Opened and closed by wet fingers, this closure seals the filler of a small coolant reservoir. Measured from the filler's rim, the neck has a 32 x 3 mm buttress thread to DIN 6063-1 that starts 1 mm down, the reservoir's top is 9.5 mm down, and the rim itself is a flat ring from 25 to 28 mm in diameter; a loose rubber disc, 32.6 mm across and 1.5 mm thick, seals on it when squeezed by 0.3 mm. Walls stand 35 mm from the neck's axis, and nothing may rise more than 4.5 mm above the rim. It meets inhibited water or glycol at -5 to 45 °C; 600 a year.

Height is the tight limit, with 4.5 mm above the rim. The squeezed disc takes 1.2 mm and I give the top 2.5 mm, so the cap ends 3.7 mm up.

It is moulded in polypropylene, which resists water and glycol and forms thread and grip in one shot. The skirt is 10 mm deep and stops 0.7 mm above the reservoir's top, so the disc meets the rim before the skirt touches down.

At 40 mm diameter the cap leaves about 14 mm for fingers between its ribs and the walls. Twenty-four ribs round the skirt give wet fingers a hold. They stop below the top, whose edge is rounded to 2 mm. The disc is slightly larger than the 32 mm bore, so it stays in the cap when the cap comes off.

The model, in FreeCAD:

```python
"""Cap. z = 0 is the underside of its top, 1.2 mm above the filler's rim when closed."""

import math

import FreeCAD as App
import Part
from FreeCAD import Vector

NECK_D = 32
CAP_D = 40
CAP_H = 12.5
CAP_T = 2.5
CAP_RIBS = 24


def rod(d, z0, z1):
    return Part.makeCylinder(d / 2, z1 - z0, Vector(0, 0, z0))


def taper(d0, d1, z0, z1, x=0, y=0):
    return Part.makeCone(d0 / 2, d1 / 2, z1 - z0, Vector(x, y, z0))


cap = taper(CAP_D, CAP_D - 0.6, CAP_T - CAP_H, CAP_T)
top_edge = [e for e in cap.Edges if e.CenterOfMass.z > CAP_T - 0.1]
cap = cap.makeFillet(2, top_edge)

# ribs for wet fingers
ribs = []
for i in range(CAP_RIBS):
    angle = math.radians((i + 0.5) * 360 / CAP_RIBS)
    x = (CAP_D / 2 - 0.2) * math.cos(angle)
    y = (CAP_D / 2 - 0.2) * math.sin(angle)
    ribs.append(taper(2.4, 2, CAP_T - CAP_H, -0.5, x, y))
cap = cap.multiFuse(ribs).removeSplitter()

cap = cap.cut(rod(NECK_D, CAP_T - CAP_H, 0))

result = cap
Part.show(result)
```
